To keep a 16 mm wide AT3 belt on a motor's 32-tooth pulley we need a rim for the pulley's outer end, one that comes off so that the belt can be changed sideways. The pulley's flat end face is 30.2 mm across the tooth tips and 28.2 across the roots, the belt's back runs at 31.8 mm, and an M5 screw with a 9.5 mm head goes through the middle into the motor's shaft. It turns at up to 3,000 rpm with only the belt's light side drift against it, has 10 mm of free depth between the pulley and a housing that unscrews, and is needed 400 times a year.

At 35 mm in diameter the disc stands 1.6 mm over the belt's back, enough to stop it from climbing off. The outer 3.5 mm of the belt side falls away by 10 degrees. A drifting belt so meets a slope and is led back, where a square edge would scrape it.

The flat that is left is 28 mm across. It lies on the pulley inside the tooth roots, so the disc sits on solid metal.

It is 1.5 mm thick, turned from 6061-T6 bar and anodised all over. Side force is small, so the thin rim is enough. A plain 5.5 mm hole takes the M5 screw; once the housing is off and the belt is slackened, undoing that one screw lets the belt come off sideways.

The part in CadQuery (millimetres):

```python
"""Motor pulley flange."""

import math
import cadquery as cq

CLEARANCE = {3: 3.4, 4: 4.5, 5: 5.5}
FLANGE_D = 35
FLANGE_T = 1.5
FLARE_W = 3.5
FLARE = 10


def turned(profile):
    """Revolves an outline of (radius, z) about z."""
    return cq.Workplane("XZ").polyline(profile).close().revolve(360, (0, 0), (0, 1))


FLARE_DROP = FLARE_W * math.tan(math.radians(FLARE))
bore = CLEARANCE[5]
outside = FLANGE_D

r = outside / 2
result = turned(
    [(bore / 2, 0), (r - FLARE_W, 0), (r, FLARE_DROP), (r, FLANGE_T), (bore / 2, FLANGE_T)]
)
```
